People pass this generator set while its fan runs. Please design the guard for the near half of the space between fan shroud and engine; the far half's guard meets it on the centre line. Sizes are from the fan's axis and the shroud's rear face, in mm.

- Side plate: outer face 430 out; M8 threads 18 ahead, 335 down and 270 up.
- Support arm: top 400 down; 9 mm hole 122 back, 337 out.
- Hood: rests 330 up, M6 screws 32 and 142 back, 312 out; its tongue, 175 back, has an M6 thread 128 out, 230 up.
- Pulley tray, hung below: M6 screws 118 and 158 back, 118 out.
- Fan: 660 across. Crank damper: 244 across, 310 down, 145 to 171 back.
- Crank pulley, on the damper's axis: 186 across, 111 to 145 back.
- Engine front cover: 107 out, from 173 back; above 290 down it narrows to 80 out.
- Engine block: front face 187 back, side 138 out beside the damper.

The fan draws its air through here. ISO 13857 asks 20 mm behind slots up to 8, and 80 behind slots up to 10. Yearly: 300.

The guard has to stop fingers and still let the fan breathe, so its side and back are slotted sheet. I cut it by laser from 1.52 mm DC01 and fold it; 300 a year wouldn't pay for a press tool.

The blades run 430 - 330 = 100 mm behind the side wall, so slots of 24 x 10 mm are allowed there. The back is different. The damper ends only 4.5 mm in front of the sheet, so the slots are 7.5 mm wide, and the metal stays blank until 20 mm beyond the damper's rim.

The back wall stops 110 mm from the centre, 3 mm clear of the engine's cover. Its free edge is tied to the hood's tongue.

That alone isn't enough. The tie sits 230 + 310 = 540 mm above the damper's axis. With the back's lower edge loose, even an unslotted sheet 720 mm high has I = 720 x 1.52³ / 12 = 211 mm⁴, so a push of 3 x 210,000 x 211 x 4.5 / 320³ = 18 N on the free edge would bend it 4.5 mm, onto the turning damper. So the floor has a 20 mm flange turned up along its rear edge, from 115 to 420 mm out, and spot-welded to the back. It stays 12 mm outside the damper's rim.

The block also lies 187 - 177 = 10 mm behind the back. Where the cover narrows, a finger in that gap would meet the damper after (138 - 110) + 6 = 34 mm, not the 80 that ISO 13857 asks. So the free edge has a return that stands 7 mm out toward the block and leaves a gap of 3 mm, behind which the standard asks only 2.

The return stiffens the edge too. With the 14 mm of sheet beside it, it has I = 176 mm⁴. Flange and tie hold it 123 mm below and 487 mm above the highest point where it faces the damper. To bend it 4.5 mm there takes 3 x 210,000 x 176 x 610 x 4.5 / (123² x 487²) = 85 N at that point. Higher up, a lighter push does it: 265 mm above the flange, 6 x 210,000 x 176 x 610 x 4.5 / (123 x 345 x (610² - 123² - 345²)) = 60 N. Neither sum counts the rest of the sheet.

The floor lies on the arm at 400 mm. The damper reaches down to 310 + 122 = 432 mm and the pulley to 310 + 93 = 403 mm, so the floor is notched there, and the tray closes the notch. Floor and top flange carry weld nuts, because nobody can hold a nut inside once the guard is on.

The model, in CadQuery:

```python
"""Near fan guard. Origin on the fan's axis, 318 mm ahead of the shroud's rear face; x runs back, z up, and the near side is -y."""

import math
import cadquery as cq

BEND_R = {0.25: 0.3, 1.52: 2, 1.9: 2, 2.66: 3, 3.04: 4, 4.76: 6, 6.35: 8, 9.53: 12}  # inside bend radius for each gauge
CLEAR = {4: 4.5, 5: 5.5, 6: 6.6, 8: 9, 10: 11, 12: 13.5, 14: 15, 16: 17.5}
WELD_NUTS = {6: (8, 11, 5, 0.75), 8: (10.5, 14, 6.5, 0.9), 10: (12.5, 17, 8, 1.15)}  # DIN 929: hole, flats, height, pilot
SIDES = (-1, 1)  # near, far
FAN_Z = 310
PACK_W = 860
CORE_H = 800
GUARD_T = 1.52
SHROUD_END = 318
GUARD_X, GUARD_TOP, GUARD_IN, HOOD_W = (286, 495), 330, 110, 586
GUARD_BOLTS = [(300, -335), (300, 270)]
HOOD_BOLTS = [(x, s * 312) for s in SIDES for x in (350, 460)]
TONGUE_Y, TONGUE_Z = 128, 230  # the hood's tongue is bolted to both guards
SHROUD_FEET = [(298, s * 337) for s in SIDES]  # the shroud's own bolts to the support arms; the guard's foot is in line with them
GUARD_FOOT = (440, SHROUD_FEET[1][1])
FINGER_SLOT, FINGER_PITCH, FINGER_REACH, CRANK_DAMPER_R = 7.5, 12, 20, 122  # ISO 13857: what runs stays 20 behind a slot of up to 8
WELL_X = 418
WELL_Y = 100
WELL_BOLTS = [(x, s * 118) for s in SIDES for x in (436, 476)]
RETURN_L = 7  # the free edge's return ends 3 short of the engine block
WELD_FLANGE_Y, WELD_FLANGE_H = (115, 420), 20  # turned up from the floor

side = -1

y, (front, rear), floor = side * (PACK_W / 2 + GUARD_T), GUARD_X, -CORE_H / 2
inner = BEND_R[GUARD_T]


def clear(u, v):
    """Whether a finger slot misses the tongue's bolt and the crank damper."""
    off_bolt = u > TONGUE_Y + 4 + 38 or abs(v - TONGUE_Z) > 4 + 9
    return off_bolt and math.hypot(u - 34, v + FAN_Z) > CRANK_DAMPER_R + FINGER_REACH + FINGER_SLOT / 2


# Rear and side walls, with the free edge's return
walls = (
    cq.Workplane("XY", origin=(0, 0, floor + 5))
    .polyline([
        (rear + RETURN_L, side * GUARD_IN - GUARD_T), (rear, side * GUARD_IN - GUARD_T), (rear, y), (front, y),
        (front, y + GUARD_T), (rear - GUARD_T, y + GUARD_T), (rear - GUARD_T, side * GUARD_IN), (rear + RETURN_L, side * GUARD_IN),
    ])
    .close()
    .extrude(GUARD_TOP - floor - 10)
)
walls = walls.edges("|Z").edges(">>Y[1]").edges(">X").fillet(inner)
walls = walls.edges("|Z").edges("<Y").edges(">X").fillet(inner + GUARD_T)
walls = walls.edges("|Z").edges(">>Y[-2]").edges("<X").fillet(inner)
walls = walls.edges("|Z").edges(">Y").edges("<X").fillet(inner + GUARD_T)

# Side wall with the floor and top flanges
flanges = (
    cq.Workplane("YZ", origin=(SHROUD_END + 4, 0, 0))
    .polyline([
        (side, floor), (y, floor), (y, GUARD_TOP), (side * HOOD_W / 2, GUARD_TOP),
        (side * HOOD_W / 2, GUARD_TOP - GUARD_T), (y + GUARD_T, GUARD_TOP - GUARD_T),
        (y + GUARD_T, floor + GUARD_T), (side, floor + GUARD_T),
    ])
    .close()
    .extrude(rear - 6 - (SHROUD_END + 4))  # ends just ahead of the rear flange's bend
)
flanges = flanges.edges("|X").edges(">>Y[1]").fillet(inner)
flanges = flanges.edges("|X and <Y").fillet(inner + GUARD_T)

# Floor's upturned rear flange, spot-welded to the back
weld_flange = (
    cq.Workplane("XZ", origin=(0, side * WELD_FLANGE_Y[0], 0))
    .polyline([
        (rear - 10, floor), (rear - GUARD_T, floor), (rear - GUARD_T, floor + WELD_FLANGE_H),
        (rear - 2 * GUARD_T, floor + WELD_FLANGE_H), (rear - 2 * GUARD_T, floor + GUARD_T), (rear - 10, floor + GUARD_T),
    ])
    .close()
    .extrude(WELD_FLANGE_Y[1] - WELD_FLANGE_Y[0])
)
weld_flange = weld_flange.edges("|Y").edges(">>Z[1]").edges(">X").fillet(inner)
weld_flange = weld_flange.edges("|Y and >X and <Z").fillet(inner + GUARD_T)

guard = walls.union(flanges).union(weld_flange)

# Side wall: corners, bolt holes and vents
side_wall = cq.Workplane("XZ", origin=(0, y + GUARD_T, 0))
corners = (
    side_wall
    .polyline([(front, GUARD_TOP - 25), (front + 20, GUARD_TOP - 5), (front, GUARD_TOP - 5)]).close()
    .polyline([(front, floor + 25), (front + 20, floor + 5), (front, floor + 5)]).close()
    .extrude(GUARD_T)
)
side_holes = side_wall.pushPoints(GUARD_BOLTS).circle(CLEAR[8] / 2).extrude(GUARD_T)
vents = (
    side_wall
    .pushPoints([(x, z) for x in range(356, 480, 28) for z in range(-274, 316, 14)])
    .rect(24, 10)
    .extrude(GUARD_T)
)
guard = guard.cut(corners).cut(side_holes).cut(vents)

# Floor flange: well and weld nuts
well = (
    cq.Workplane("XY")
    .box(rear + 10 - WELL_X, 2 * WELL_Y, GUARD_T, centered=(False, True, False))
    .edges("|Z")
    .fillet(5)
    .translate((WELL_X, 0, floor))
)
floor_holes = (
    cq.Workplane("XY", origin=(0, 0, floor))
    .pushPoints(WELL_BOLTS)
    .circle(WELD_NUTS[6][0] / 2)
    .pushPoints([(GUARD_FOOT[0], side * GUARD_FOOT[1])])
    .circle(WELD_NUTS[8][0] / 2)
    .extrude(GUARD_T)
)
guard = guard.cut(well).cut(floor_holes)

# Top flange: weld nuts
top_holes = (
    cq.Workplane("XY", origin=(0, 0, GUARD_TOP - GUARD_T))
    .pushPoints(HOOD_BOLTS)
    .circle(WELD_NUTS[6][0] / 2)
    .extrude(GUARD_T)
)
guard = guard.cut(top_holes)

# Rear wall: tongue bolt and finger slots
rear_wall = cq.Workplane("YZ", origin=(rear - GUARD_T, 0, 0))
tongue_hole = rear_wall.pushPoints([(side * TONGUE_Y, TONGUE_Z)]).circle(CLEAR[6] / 2).extrude(GUARD_T)
slots = (
    rear_wall
    .pushPoints([
        (side * u, z)
        for u in range(158, 400, 74)
        for z in range(-372, 316, FINGER_PITCH)
        if clear(u, z)
    ])
    .rect(68, FINGER_SLOT)
    .extrude(GUARD_T)
)
guard = guard.cut(tongue_hole).cut(slots)

result = guard
```
